A support wheel on a field machine runs in a fork, and this is one of its cheeks. Datum: the soil under the axle; x runs back, z up.
- Axle: 25 mm, at x = 0, z = 255, with a 36 mm head or a 37 mm washer on the outside.
- Crossbeam between the two cheeks: 60 x 120 mm box section, from x = -330 to -270 and z = 380 to 500, its end welded to the cheek all round. The weld closes it, so its air must get out, and later any water.
- Tyre: 510 mm across, turning between the cheeks.
- Load: 1 kN on each cheek, three times that over bumps.
- Keep 150 mm above the soil.
- Mud, stones, hands near the edges.
- 36 a year.

The cheek carries an upright load from the axle up to a beam ahead of it, all in one plane. So it is a flat plate, laser-cut from 9.53 mm mild steel, with no bend.

Where it meets the beam, a bump gives 3 kN × 270 mm = 810 N·m, on a depth of about 125 mm: some 33 MPa. From there it slopes down to the axle, about 110 mm broad, and ends in a round tail with at least 33 mm of steel round the hole. Its lowest point stays 208 mm above the soil. Large radii keep crop and mud from catching.

The axle's hole is 25.3 mm, cut by laser, since the axle is clamped and does not turn in it. Two 6.6 mm holes open into the beam, near its top and bottom: they vent it during welding and drain it afterwards. Laser cutting leaves sharp edges, which can cut a hand: both faces' edges, the holes' too, are therefore chamfered by 0.3 mm before the plate is welded.

CAD program (FreeCAD, mm):

```python
"""Fork side. The origin is the soil under the axle; x runs back, but here y is up and z goes through the plate."""

import math
import FreeCAD as App
import Part
from FreeCAD import Vector

CLEAR = {3: 3.4, 4: 4.5, 5: 5.5, 6: 6.6, 8: 9, 10: 11, 12: 13.5, 16: 17.5, 20: 22}
T10 = 9.53
EDGE_BREAK = 0.3  # on cut edges that a hand meets
TYRE_D = 510
BEAM = (60, 120, 5)
JACK_Y = -300
FORK_Z = 380
AXLE_D = 25
FORK_TOP = FORK_Z + BEAM[1]
FORK_VENTS = [(JACK_Y, FORK_Z + 14), (JACK_Y, FORK_TOP - 14)]  # they vent the fork's beam while it is welded shut, and drain it


def outline(points):
    """A polygon with rounded corners; a third number gives a corner its own radius."""
    corners = [Vector(x, y, 0) for x, y, r in points]
    arcs = []
    for i, (x, y, r) in enumerate(points):
        corner = corners[i]
        back = (corners[i - 1] - corner).normalize()
        ahead = (corners[(i + 1) % len(corners)] - corner).normalize()
        half = back.getAngle(ahead) / 2
        inward = (back + ahead).normalize()
        start = corner + back * (r / math.tan(half))
        middle = corner + inward * (r / math.sin(half) - r)
        end = corner + ahead * (r / math.tan(half))
        arcs.append((start, middle, end))
    edges = []
    for i, (start, middle, end) in enumerate(arcs):
        edges.append(Part.Arc(start, middle, end).toShape())
        edges.append(Part.LineSegment(end, arcs[(i + 1) % len(arcs)][0]).toShape())
    return Part.Face(Part.Wire(edges))


def bore(shape, d, points):
    for x, y in points:
        shape = shape.cut(Part.makeCylinder(d / 2, T10 + 2, Vector(x, y, -1)))
    return shape


def fork_side(holes=(), tail=None):
    front, axle = JACK_Y - BEAM[0] / 2, TYRE_D / 2
    tail = tail or [(48, axle - 36, 36), (48, axle + 44, 40)]
    profile = outline([(front, FORK_Z, 3), (front + 90, FORK_Z - 8, 60), (-10, axle - 50, 40), *tail, (front + 110, FORK_TOP, 60), (front, FORK_TOP, 3)])
    side = profile.extrude(Vector(0, 0, T10))
    side = bore(side, AXLE_D + 0.3, [(0, axle)])
    for d, points in holes:
        side = bore(side, d, points)
    edges = [e for e in side.Edges if abs(e.CenterOfMass.z - T10 / 2) > T10 / 4]
    return side.makeChamfer(EDGE_BREAK, edges)  # both faces


def make_fork_side():
    return fork_side([(CLEAR[6], FORK_VENTS)])


result = make_fork_side()
Part.show(result)
```
